The caterpillar's face is what sells it: it needs character from a metre away, in green. Datum is the floor 0.4 ahead of the toy's front tip; x rearward, z up, mm.

The head stands on two chassis seats at x 11.3, y ±5.2, z 5.4, where 1.7 screws enter from below by 3.9. A 1.7 hole in the gear cover at x 24.4, y -5.6, from z 13.2 down to 11.7, can steady it. A 0.8 board stands at x 14.9 to 15.7, top edge at z 19.

It carries a 5.2 dome for the receiver at x 7.6, z 14.3, facing forward, and a 2.6 eye with a 1.9 stem on each side at x 17.9, z 15.9. A round black mouth, radius 4.7, centres on x 5.1, z 6.2.

On the right, a crank pin's head sweeps 4.7 round (26, 7), out to y 11.55; its link runs rearward at y 11.05. The next shell starts at x 33.6, 12.6 half-wide inside, and rocks 12.5 degrees round (35.6, 5.4): 7.3 forward and 5.2 back. Make 200,000 a year.

This is one ABS moulding, sprayed afterwards, since ABS takes paint and fine relief well. The shell is about 1.1 mm thick with 2 degrees of draft on the flanks. Left solid, the brows and the crown by the rear rim would be about 3 mm thick and the flanks by that rim up to 2.4 mm: they'd sink, and paint wouldn't hide it. So all are cored from below, the crown and flanks to about 1.1 mm under their beads, the step from rim to neck to 1.5 mm, and the brows to between 1.5 and 1.9 mm. A core from below can't pass the eye sockets or the screw bosses: there the brows stay solid, about 3 mm, and will still sink, which paint won't hide. Heavy brows sweep down to the eyes, and a lip, cheek plates, ridges and stub legs give the face its shadows. Side slides form the lip, cheeks and eye sockets, which a straight pull can't release. A slide inside the core, drawn rearward, forms the receiver dome's socket, which runs along x and closes in toward the front: drawn forward, it would catch on about 0.8 mm of the muzzle.

Inside, two bosses of 3.4 mm with 1.4 mm pilots stand on the chassis seats. A 1.5 mm post enters the gear cover, so the head can't twist on its two front screws. A slot 1.0 mm wide, flared at its mouth, catches the board's top edge.

Behind the rim, a narrower neck, 12.1 to 12.3 mm in half width, runs under the next shell above z 7.6, to hide the joint while that shell rocks. With the shell fully back, the shell's crown edge stands at x 36.0: a neck that ended at 35.1 would open a 0.9 mm slit, so this one ends at 36.6 there, 0.6 mm under the shell. Flanks that ended at x 32.9 would stay open lower down, by about 0.8 mm at rest and 1.4 mm with the shell fully back, so they reach back to x 34.3 at z 8.2 and further above. Below z 7.6 the neck's edge rises to clear the shell's pivot, and a corner about 1 mm high and wide stays open. The room narrows in the neck, so the right flank is relieved to y 12.05 for the crank pin and 11.7 for the link. That leaves about 0.4 and 0.55 mm at the tightest heights, and a wall of only about 0.65 mm beside the link.

The part in build123d (millimetres):

```python
"""Head."""

import math
from build123d import *

WALL = 1.1
DRAFT = 1
FLANK_DRAFT = 2
EDGE_LEAN = 2.2  # the front and rear edges of each shell lean toward each other
PLAY = 0.2  # of moulded running fits
DOWEL_D = 1.6
PILOT_D = 1.4
PILOT_DEPTH = 4.6
BOSS_D = 3.5
AXLE = (26, 7)
FRONT_PIVOT = (35.6, 5.4)
THROW = 3.2
HEAD_ROWS = [(2.7, 4.4, 11.7, 6.6, 0), (4.2, 5.8, 12.2, 6.8, 0), (5.5, 6.8, 12.7, 6.6, 0), (6.5, 7.5, 13.8, 6.4, 0), (7.4, 8.1, 15.8, 6.5, 0),
             (8.7, 8.9, 18.2, 7.4, 0), (10.6, 9.9, 20.3, 8.4, 0), (13.2, 10.9, 22, 9.3, 0), (17.3, 12, 23.9, 10.4, -1),
             (22.3, 13.1, 26.1, 12.3, -3), (25.8, 13.6, 27.4, 13.6, -4.5), (28.4, 13.75, 27.6, 14, -5.5), (31.5, 13.5, 26.9, 14, -6)]
CHEEK_ROWS = [(7.6, 7.7, 17, 7.4, 0), (11.4, 10.3, 21, 8.8, 0), (15, 12, 23, 9.8, 0), (18.6, 13.2, 24.6, 10.6, 0)]
CHEEK_EDGE = [(8, 1, 0), (18, 1, 0), (17.5, 11.6, 0.8), (8, 11.2, 0)]
NECK_ROWS = [(28.5, 12.3, 24.6, 14, -6), (39, 12.1, 24.2, 14, -6)]  # runs under the next shell
NECK_ROOM_ROWS = [(28.4, 12.3, 24.6, 14, -6), (40, 12.1, 24.2, 14, -6)]
RIM_ROOM_ROW = (30, 13.6, 27.2, 14, -5.8)  # the head's room ends here, 1.5 ahead of the rim's rear face
HEAD_EDGE = [(0.4, 11.2, 0), (2.6, 10.3, 2), (7.2, 4.6, 4), (12.3, 2.8, 8), (14.6, 2.9, 0.4), (15.8, 1.9, 1), (18.1, 4.6, 0.3), (20.4, 4.2, 0.5),
             (21.7, 2.3, 1.3), (24, 4, 1), (27.4, 6.2, 0.6), (32.6, 6.5, 1.2), (34.3, 8.2, 0.5), (36.8, 19, 1)]
LIP_PATH = [(17.1, 11.1, 4.7), (14.8, 11.2, 4), (12.2, 10.4, 4), (8.2, 8.3, 5.4), (5.2, 5.9, 8.6), (3.4, 3.2, 10.6), (2.7, 0, 11.4)]
CHEEK_RIM_PATH = [(12.6, 10.1, 10.6), (14.6, 11.6, 10.8), (16.1, 12.2, 10.7), (16.9, 12.6, 9.6), (17.1, 12.75, 7.2), (17.1, 12.3, 4.8)]
JAW_PATH = [(18.6, 11.3, 5.6), (20.6, 12.3, 5), (23.4, 12.9, 4.8), (27, 13.3, 6.9), (30.6, 12.7, 7.4)]
FACE_RIDGE_PATH = [(11.6, 1.2, 19), (11.2, 2.7, 18.5), (11.3, 5, 17.1), (11.5, 7.1, 14.9), (11.9, 8.3, 13.1), (12.9, 9, 11.5)]  # from the forehead to each cheek
LIP_D, RIM_D, CHEEK_RIM_D, JAW_D, FACE_RIDGE_D = 2.3, 1.3, 1, 2.2, 3.2
HEAD_TOES, TOE_D = [(15.8, 11.9, 3.2), (21.7, 12.9, 3.4)], 1.9  # the round tips of the stub legs
SCALLOP_X, SCALLOP_COUNT, SCALLOP_PITCH, SCALLOP_SIZE = 29, 13, 17, (3.9, 0.9, 0.4)  # pitch in degrees; length, radius, height
BROW_ROWS = [(13.9, 0.5, 19.9, 1.2), (13.9, 2.1, 20, 2.5), (14.1, 4.1, 19.8, 3.4), (14.9, 6, 18.9, 3.4), (16.1, 7.4, 17.6, 3.1),
             (17.5, 8.7, 16.2, 3.6), (18.6, 9.2, 14.7, 3.6), (19.3, 9.6, 13, 2.7), (19.7, 9.8, 11.7, 1.2)]
BROW_WALL, BROW_CORES = 1.5, BROW_ROWS[2:5]  # cored from below, as far as the eye sockets
EYE = (17.9, 15.9)
EYE_SEAT_Y, EYE_D, EYE_RING_D = 11.9, 2.6, 4.2
EYE_HOLE_D = 2
WINDOW_AT = (7.6, 0, 14.3)
WINDOW_SOCKET_D = 5.3
MOUTH_CENTRE, MOUTH_RADII, MOUTH_REAR = (5.1, 0, 6.2), (4.7, 4.9, 4.7), 8.1
HEAD_SCREW = (11.3, 5.2)  # and its mirror image
HEAD_SEAT_Z = 5.4
HEAD_REST, HEAD_REST_Z = (24.4, -5.6), 11.7  # a post that stands in a hole of the gear cover and keeps the head straight
CRANK_ROOM_Y, NECK_RELIEF = 12.05, (11.7, 11.8)  # inside the right flank: for the crank pin's head, and y and z for the link
HEM_PROUD = 0.3
CRANK_HEAD = (3, 0.4)
APRON_Z = (2.5, 3.5)
BOARD_AT = (14.9, 0, APRON_Z[1])
BOARD_SIZE = (18, 15.5)
BOARD_THICKNESS = 0.8


def tan(degrees):
    return math.tan(math.radians(degrees))


WINDOW_PLACE = Location(WINDOW_AT, (0, -90, 0))


def about(middle, size):
    return middle - size / 2, middle + size / 2


def sided(side, span):
    return tuple(side * v for v in span)


def Pad(x, y, z, draft=0, mode=Mode.ADD):
    """A block whose x and y spans hold at z[0], and whose sides lean in by the draft toward z[1]."""
    (x0, x1), (y0, y1), height = sorted(x), sorted(y), abs(z[1] - z[0])
    low, high = (0, height * tan(draft)) if z[1] > z[0] else (height * tan(draft), 0)
    dx, dy, inset = x1 - x0 - 2 * low, y1 - y0 - 2 * low, high - low
    plane = Plane((x0 + low, y1 - low, min(z)), x_dir=(1, 0, 0), z_dir=(0, -1, 0))
    return BasePartObject(Solid.make_wedge(dx, height, dy, inset, inset, dx - inset, dy - inset, plane), mode=mode)


def Post(at, d, z, draft=0, lead=0, mode=Mode.ADD):
    """A round boss or hole along z, d across at z[0], narrowing by the draft toward z[1], where it may have a lead-in."""
    return BasePartObject(round_bar(d, abs(z[1] - z[0]), draft, lead, Plane((at[0], at[1], z[0]), x_dir=(1, 0, 0), z_dir=(0, 0, z[1] - z[0]))), mode=mode)


def Pin(at, d, y, lead=0, mode=Mode.ADD):
    """A round peg or hole along y at (x, z), with a lead-in at y[1]."""
    return BasePartObject(round_bar(d, abs(y[1] - y[0]), 0, lead, Plane((at[0], y[0], at[1]), x_dir=(1, 0, 0), z_dir=(0, y[1] - y[0], 0))), mode=mode)


def Rib(outline, y, z, draft=DRAFT, mode=Mode.ADD):
    """A side outline extruded over the span y, which holds at z[0] and narrows by the draft toward z[1]."""
    with BuildPart(mode=Mode.PRIVATE) as rib:
        extrude(outline, 40, both=True)
        Pad((-150, 150), y, z, draft, mode=Mode.INTERSECT)
    return BasePartObject(rib.part, mode=mode)


def Pilot(at, z, way):
    """The hole of a tapping screw, from z upward (way = 1) or downward."""
    return Post(at, PILOT_D, (z, z + way * PILOT_DEPTH), DRAFT * 0.6, mode=Mode.SUBTRACT)


def round_bar(d, length, draft, lead, plane):
    r0, r1 = d / 2, d / 2 - length * tan(draft)
    tip = [(r1, length - lead), (r1 - lead, length)] if lead else [(r1, length)]
    section = Face(Wire.make_polygon([plane.from_local_coords((r, 0, z)) for r, z in [(0, 0), (r0, 0), *tip, (0, length)]]))
    return Solid.revolve(section, 360, Axis(plane.origin, plane.z_dir))


def outline(corners, plane=Plane.XZ):
    """A polygon from corners (u, v, radius)."""
    with BuildSketch(plane) as sketch:
        Polygon(*[c[:2] for c in corners], align=None)
        for u, v, radius in corners:
            if radius:
                fillet(sketch.vertices().sort_by_distance((u, v, 0))[0], radius)
    return sketch.sketch if sketch.sketch.faces()[0].normal_at().dot(plane.z_dir) > 0 else Sketch([-sketch.sketch.faces()[0]])


def spheroid(a, b, radius, seam):
    """An egg from a to b; its seam lies toward the given direction."""
    a, b = Vector(a), Vector(b)
    with BuildPart() as egg:
        with BuildSketch(Plane((a + b) / 2, x_dir=b - a, z_dir=(b - a).cross(Vector(seam)))):
            Ellipse((b - a).length / 2, radius)
            Rectangle(2 * (b - a).length, 2 * radius, align=(Align.CENTER, Align.MAX), mode=Mode.SUBTRACT)
        revolve(axis=Axis(a, b - a))
    return egg.part


def bullet(radius, length):
    """Half a ball above z = 0 on a shank."""
    with BuildPart() as body:
        with BuildSketch(Plane.XZ):
            with BuildLine():
                dome = CenterArc((0, 0), radius, 0, 90)
                Polyline(dome @ 1, (0, -length), (radius, -length), dome @ 0)
            make_face()
        revolve(axis=Axis.Z)
    return body.part


def even(rows, step):
    """Rows at even steps, on curves through the given ones that never overshoot them."""
    spans = [math.hypot(b[0] - a[0], max(abs(b[1] - a[1]), abs(b[2] - a[2]))) for a, b in zip(rows, rows[1:])]
    rates = [[(v - u) / h for u, v in zip(a, b)] for a, b, h in zip(rows, rows[1:], spans)]
    slopes = [rates[0], *([2 * p * q / (p + q) if p * q > 0 else 0 for p, q in zip(a, b)] for a, b in zip(rates, rates[1:])), rates[-1]]
    out, count = [], round(sum(spans) / step)
    for i in range(count + 1):
        s, k = i * sum(spans) / count, 0
        while k < len(spans) - 1 and s > spans[k]:
            s, k = s - spans[k], k + 1
        t, h = s / spans[k], spans[k]
        out.append([(1 + 2 * t) * (1 - t) ** 2 * a + t * (1 - t) ** 2 * h * p + t * t * (3 - 2 * t) * b + t * t * (t - 1) * h * q
                    for a, b, p, q in zip(rows[k], rows[k + 1], slopes[k], slopes[k + 1])])
    return out


def inside(rows, wall):
    """The rows one wall further in, measured square to the skin."""
    out = []
    for k, row in enumerate(rows):
        a, b = rows[max(k - 1, 0)], rows[min(k + 1, len(rows) - 1)]
        half, top = (row[i] - wall * math.hypot(1, (b[i] - a[i]) / (b[0] - a[0])) for i in (1, 2))
        out.append([row[0], half, top, min(row[3], top - 0.6), *row[4:]])
    return out


def leaning(x, z, lean):
    """Where a section that stands at x at mid height lies at the height z."""
    return x + (z - 13) * tan(lean)


def arch(x, half, top, spring, lean, hem=0, foot=0.3):
    """A section across the body: two drafted flanks under half an ellipse."""
    def flank(z):
        return half + (spring - z) * tan(FLANK_DRAFT)

    def point(y, z):
        return Vector(leaning(x, z, lean), y, z)

    band = [(flank(hem + 0.25), hem + 0.25), (flank(hem) + HEM_PROUD, hem), (flank(foot) + HEM_PROUD, foot)] if hem else [(flank(foot), foot)]
    side, pole = [(half, spring), *band], 2 * top - spring
    corners = [point(y, z) for y, z in side] + [point(-y, z) for y, z in reversed(side)]
    crown = Edge.make_bezier(corners[-1], point(-flank(pole), pole), point(flank(pole), pole), corners[0], weights=[1, 1 / 3, 1 / 3, 1])
    return Wire([crown, *(Edge.make_line(a, b) for a, b in zip(corners, corners[1:]))])


def head_edge():
    rear_x, rear_z, _ = HEAD_EDGE[-1]
    return [*HEAD_EDGE, (rear_x - (31 - rear_z) * tan(EDGE_LEAN), 31, 0), (HEAD_EDGE[0][0], 31, 0)]


def head_room(wall=WALL):
    """The room of the head up to its rim, the narrower room of the neck, and the cores of the brows."""
    rows = [(0.8, 3.2, 11.4, 6, 0), *HEAD_ROWS[:-1], RIM_ROOM_ROW]
    with BuildPart() as room:
        add(Solid.make_loft([arch(*row, foot=-0.5) for row in inside(even(rows, 1.4), wall)]))
        add(Solid.make_loft([arch(*row, foot=-1) for row in inside(NECK_ROOM_ROWS, wall)]))
        for side in (-1, 1):
            add([Location((x, side * y, z)) * bullet(radius - BROW_WALL, 4) for x, y, z, radius in BROW_CORES])
    return room.part


def brow(side):
    rows = [(Vector(x, side * y, z), radius) for x, y, z, radius in BROW_ROWS]
    circles = []
    for k, (centre, radius) in enumerate(rows):
        along = (rows[min(k + 1, len(rows) - 1)][0] - rows[max(k - 1, 0)][0]).normalized()
        inward = Vector(22, 0, 8) - centre
        circles.append(Wire.make_circle(radius, Plane(centre, x_dir=inward - along * inward.dot(along), z_dir=along)))
    return Solid.make_loft(circles)


def cheeks():
    with BuildPart() as plates:
        add(Solid.make_loft([arch(*row, foot=0.5) for row in CHEEK_ROWS]))
        extrude(outline(CHEEK_EDGE), 20, both=True, mode=Mode.INTERSECT)
    return plates.part


def scallops():
    """The row of low beads ahead of the head's rim."""
    _, half, top, spring, lean = HEAD_ROWS[-2]
    length, radius, height = SCALLOP_SIZE
    beads = []
    for k in range(SCALLOP_COUNT):
        turn = math.radians((k - SCALLOP_COUNT // 2) * SCALLOP_PITCH)
        level = max(min(turn, math.pi / 2), -math.pi / 2)
        outward, along = Vector(0, math.sin(level), math.cos(level)), Vector(-tan(lean) * math.sin(level), math.cos(level), -math.sin(level))
        z = spring + (top - spring) * math.cos(level)
        centre = Vector(leaning(SCALLOP_X, z, lean), half * math.sin(level), z) + along * (turn - level) * half + outward * (height - radius)
        beads.append(spheroid(centre - along * length / 2, centre + along * length / 2, radius, -outward))
    return beads


def on_side(side, points):
    return [(x, side * y, z) for x, y, z in points]


def both_sides(points):
    """Points from the right side to the middle, and on to their mirror images."""
    return [*points, *on_side(-1, points[-2::-1])]


def bead(points, d):
    with BuildPart() as tube:
        with BuildLine() as path:
            Spline(*points)
        with BuildSketch(Plane(path.line @ 0, z_dir=path.line % 0)):
            Circle(d / 2)
        sweep(path=path.line)
    return tube.part


def head_rim():
    x, half, top, spring, lean = HEAD_ROWS[-1]
    turns = [(half * math.cos(t), spring + (top - spring) * math.sin(t)) for t in (math.radians(a) for a in range(0, 91, 15))]
    section = [(half + 0.35, 4), (half + 0.2, 9), *turns[:-1], (0, top)]
    return bead(both_sides([(leaning(x, z, lean) - RIM_D / 2 + 0.1, y * 0.98, z - 0.02 * (z - spring)) for y, z in section]), RIM_D)


def head_fittings():
    """Screw bosses, the slot over the board and the post on the gear cover."""
    with BuildPart() as fittings:
        for side in (-1, 1):
            Post((HEAD_SCREW[0], side * HEAD_SCREW[1]), BOSS_D - 0.1, (HEAD_SEAT_Z, 24), -DRAFT / 2)
        board_top = BOARD_AT[2] + BOARD_SIZE[1]
        Pad(about(BOARD_AT[0] + BOARD_THICKNESS / 2, 3.4), about(0, 1), (board_top - 1.3, 28), -DRAFT)
        Pad(about(BOARD_AT[0] + BOARD_THICKNESS / 2, BOARD_THICKNESS + PLAY), about(0, 4), (board_top + 0.1, 10), -8, mode=Mode.SUBTRACT)
        Post(HEAD_REST, DOWEL_D - 0.1, (HEAD_REST_Z + 0.3, 30), -DRAFT)
        Post(HEAD_REST, DOWEL_D - 0.1, (HEAD_REST_Z + 0.3, HEAD_REST_Z), lead=0.25)
    return fittings.part


def crank_room():
    """What the crank pin's head and the link sweep inside the right flank, with all their float."""
    with BuildPart() as room:
        Rib(upright(AXLE, THROW + CRANK_HEAD[0] / 2 + 0.35, 0), (8, CRANK_ROOM_Y + AXLE[1] * tan(DRAFT)), (0, 20))
        Pad((AXLE[0], FRONT_PIVOT[0]), (8, NECK_RELIEF[0] + AXLE[1] * tan(DRAFT)), (0, NECK_RELIEF[1]), DRAFT)
    return room.part


def mouth_cup(inset):
    x, y, z = (r - inset for r in MOUTH_RADII)
    skirt = MOUTH_REAR - MOUTH_CENTRE[0] + inset
    with BuildPart() as cup:
        with BuildSketch():
            with BuildLine():
                dome = EllipticalCenterArc((0, 0), x, z, start_angle=90, arc_size=90)
                Polyline(dome @ 1, (skirt, 0), (skirt, z + skirt * tan(DRAFT)), dome @ 0)
            make_face()
        revolve(axis=Axis.X)
    return cup.part


def upright(at, radius, foot):
    """A drafted side outline with a round top."""
    x, z = at
    spread = (z - foot) * tan(DRAFT)
    with BuildSketch(Plane.XZ) as sketch:
        with BuildLine():
            ThreePointArc((x + radius, z), (x, z + radius), (x - radius, z))
            Polyline((x - radius, z), (x - radius - spread, foot), (x + radius + spread, foot), (x + radius, z))
        make_face()
    return sketch.sketch


def point(at, y=0):
    return [at[0], y, at[1]]


with BuildPart() as head:
    add(Solid.make_loft([arch(*row) for row in even(HEAD_ROWS, 1.4)]))
    add(Solid.make_loft([arch(*row, foot=0.6) for row in NECK_ROWS]))
    add([brow(-1), brow(1), cheeks()])
    add(scallops())
    add(bead(both_sides(LIP_PATH), LIP_D))
    add(head_rim())
    for side in (-1, 1):
        add([bead(on_side(side, path), d) for path, d in ((CHEEK_RIM_PATH, CHEEK_RIM_D), (JAW_PATH, JAW_D), (FACE_RIDGE_PATH, FACE_RIDGE_D))])
        with Locations(*on_side(side, HEAD_TOES)):
            Sphere(TOE_D / 2)
        Pin(EYE, EYE_RING_D, sided(side, (9, EYE_SEAT_Y + 0.8)), lead=0.35)
    add(head_room() - head_fittings(), mode=Mode.SUBTRACT)
    extrude(outline(head_edge()), 20, both=True, mode=Mode.INTERSECT)
    add(Location(MOUTH_CENTRE) * mouth_cup(-PLAY / 2), mode=Mode.SUBTRACT)
    add(crank_room(), mode=Mode.SUBTRACT)
    for side in (-1, 1):
        Pin(EYE, EYE_D + 0.1, sided(side, (EYE_SEAT_Y, 15)), mode=Mode.SUBTRACT)
        Pin(EYE, EYE_HOLE_D, sided(side, (8, 15)), mode=Mode.SUBTRACT)
        Pilot((HEAD_SCREW[0], side * HEAD_SCREW[1]), HEAD_SEAT_Z, 1)
    add(WINDOW_PLACE * bullet(WINDOW_SOCKET_D / 2, 3.5), mode=Mode.SUBTRACT)

result = head.part
```
